Along the top of a palletizing robot's forearm runs a rod that keeps the wrist level. This is the length between its two end eyes.

- Pivot centres: 775 mm apart.
- The eyes are weldable steel discs, Ø50 and 20 mm wide. Each offers a flat seat 21.5 mm from its pivot.
- Force: 2.5 kN, push as well as pull.
- Any stretch tilts the carton: the rod acts on the wrist at 131 mm when the forearm is level. Keep the change of length under 0.1 mm.
- It is swung with the arm, so it should be light.
- Output is 300 robots a year, with one rod each.

In compression a rod this slender buckles long before it yields, so diameter matters more than section. A solid Ø12 bar would go at about 3.5 kN, too near the 2.5 kN load. A tube of Ø18 × 3 mm has 141 mm², a quarter more steel than that bar, and holds to about 14 kN. It also still fits on a 20 mm wide eye.

Direct stress is 2,500 / 141 = 18 MPa. The change of length is 0.06 mm over 732 mm, inside the limit.

The length follows from the seats: 775 - 2 × 21.5 = 732 mm. I saw it square from precision tube in S355, which welds well to the eyes. There is nothing else to machine, and it is painted with its eyes after welding.

The part in CadQuery (millimetres):

```python
"""Top tie tube."""

import cadquery as cq

FOREARM_LENGTH = 775
TOP_TIE_D = 18
TOP_TIE_WALL = 3
TOP_TIE_SOCKET = 21.5  # from an eye's centre to the tube's end


def tube_length(centres, socket):
    return centres - 2 * socket


def tube(d, wall, length):
    return (
        cq.Workplane("XY")
        .circle(d / 2)
        .circle(d / 2 - wall)
        .extrude(length)
    )


def make_top_tie_tube():
    return tube(TOP_TIE_D, TOP_TIE_WALL, tube_length(FOREARM_LENGTH, TOP_TIE_SOCKET))


result = make_top_tie_tube()
```
